This part closes the front of a truck's charging box and holds its live contacts apart, at 24 V and 90 A. Quantity: 200 a year.

Datum: the middle of the face, x along, y up.
- Box: 235 x 130 mm outside, 3 mm walls, open at the front. M4 screws come through its top and bottom walls at x = ±90, 8 mm behind the rim.
- Two power bars, 170 x 22 x 6 mm with 4 mm corner radii, at y = ±42. They stand 2 mm proud of the face. A contactor keeps them dead until the docked charger feeds its coil through the signal contacts. M5 screws reach them from behind at x = ±60.
- Behind each bar a 16 mm copper post leads 28 mm back at x = -25; a cable lug is clamped on its end.
- Two signal contacts, 56 x 16 x 6 mm with 4 mm corner radii, at x = ±50, 3 mm below the face so that a flat object cannot bridge them. M5 screws 16 mm either side of their middles.
- The charger presses with 200 N. Indoor dust.

Phenolic laminate insulates, stays stiff when the bars warm up, and can be milled and tapped without a mould. The milling takes two set-ups, one from each face; the M4 holes in the top and bottom edges take two more.

The front part is 15 mm thick and covers the box's rim, which takes the charger's push. Behind it a spigot of 228 x 123.8 mm, 14 mm deep, fits inside the walls. The M4 holes are tapped into the spigot's edges, so no screw shows on the face.

Pockets 4 mm deep leave the power bars 2 mm proud. The signal pockets are 9 mm deep, which sinks those contacts by 3 mm. Each pocket is 0.3 mm larger than its contact all round, so the contact drops in freely. The contact screws pass 5.5 mm holes from behind. Their play there, 0.25 mm all round, is the smaller, so the screws locate the contact as well as hold it.

The copper posts pass through 17 mm holes without touching. The lugs clamp on copper, so the laminate never carries the pressure of the current joint.

The model, in CadQuery:

```python
"""Insulator. The origin lies in the plane of the box's rim, 15 mm behind the middle of the face; z points out of the face."""

import cadquery as cq

SIDES = (-1, 1)
PITCH = {3: 0.5, 4: 0.7, 5: 0.8, 6: 1, 8: 1.25, 10: 1.5, 12: 1.75, 16: 2}
CLEARANCE = {3: 3.4, 4: 4.5, 5: 5.5, 6: 6.6, 8: 9, 10: 11, 12: 13.5, 16: 17.5}
SHEET = 3
CHARGER_X, CHARGER_Z = (-640, -405), (400, 530)
INSULATOR_FACE = 15
INSULATOR_SPIGOT = 14
CONTACT_SUNK = 4
PILOT_SUNK = 9  # the pilots lie under the face, where only the charger's sprung pins reach them
CONTACT_POST = (16, 28)
CONTACT_POST_X = -25
POWER_BAR, PILOT_BAR, POWER_PITCH, PILOT_PITCH = (170, 22), (56, 16), 84, 100

POWER_POINTS, PILOT_POINTS = [(0, s * POWER_PITCH / 2) for s in SIDES], [(s * PILOT_PITCH / 2, 0) for s in SIDES]
POWER_FIXINGS = [(x + s * 60, y) for x, y in POWER_POINTS for s in SIDES]
PILOT_FIXINGS = [(x + s * 16, y) for x, y in PILOT_POINTS for s in SIDES]
CONTACT_POST_POINTS = [(CONTACT_POST_X, y) for _, y in POWER_POINTS]
INSULATOR_SCREWS = [(s * 90, -8) for s in SIDES]


def tap(size, start, depth, head_y):
    """Blind tapped holes that begin start below the heads, drilled three pitches deeper."""
    thread = (
        cq.Workplane("XZ", origin=(0, head_y - start + 0.5, 0))
        .pushPoints(INSULATOR_SCREWS)
        .circle(size / 2)
        .extrude(depth + 0.5)
    )
    drill = (
        cq.Workplane("XZ", origin=(0, head_y - start, 0))
        .pushPoints(INSULATOR_SCREWS)
        .circle((size - PITCH[size]) / 2)
        .extrude(depth + 3 * PITCH[size])
    )
    return thread.union(drill)


length, height = CHARGER_X[1] - CHARGER_X[0], CHARGER_Z[1] - CHARGER_Z[0]

spigot = (
    cq.Workplane("XY")
    .rect(length - 2 * SHEET - 1, height - 2 * SHEET - 0.2)
    .extrude(-INSULATOR_SPIGOT)
    .edges("|Z")
    .fillet(4)
)
insulator = (
    cq.Workplane("XY")
    .rect(length, height)
    .extrude(INSULATOR_FACE)
    .edges("|Z")
    .fillet(4)
    .union(spigot)
)

for points, bar, depth in ((POWER_POINTS, POWER_BAR, CONTACT_SUNK), (PILOT_POINTS, PILOT_BAR, PILOT_SUNK)):
    pockets = (
        cq.Workplane("XY", origin=(0, 0, INSULATOR_FACE - depth))
        .pushPoints(points)
        .rect(bar[0] + 0.6, bar[1] + 0.6)
        .extrude(depth)
        .edges("|Z")
        .fillet(4.3)
    )
    insulator = insulator.cut(pockets)

insulator = (
    insulator.faces(">Z")
    .workplane(origin=(0, 0, 0))
    .pushPoints(POWER_FIXINGS + PILOT_FIXINGS)
    .hole(CLEARANCE[5])
    .faces(">Z")
    .workplane(origin=(0, 0, 0))
    .pushPoints(CONTACT_POST_POINTS)
    .hole(CONTACT_POST[0] + 1)
)

taps = tap(4, SHEET, 12, height / 2)
insulator = insulator.cut(taps).cut(taps.mirror("XZ"))

result = insulator
```
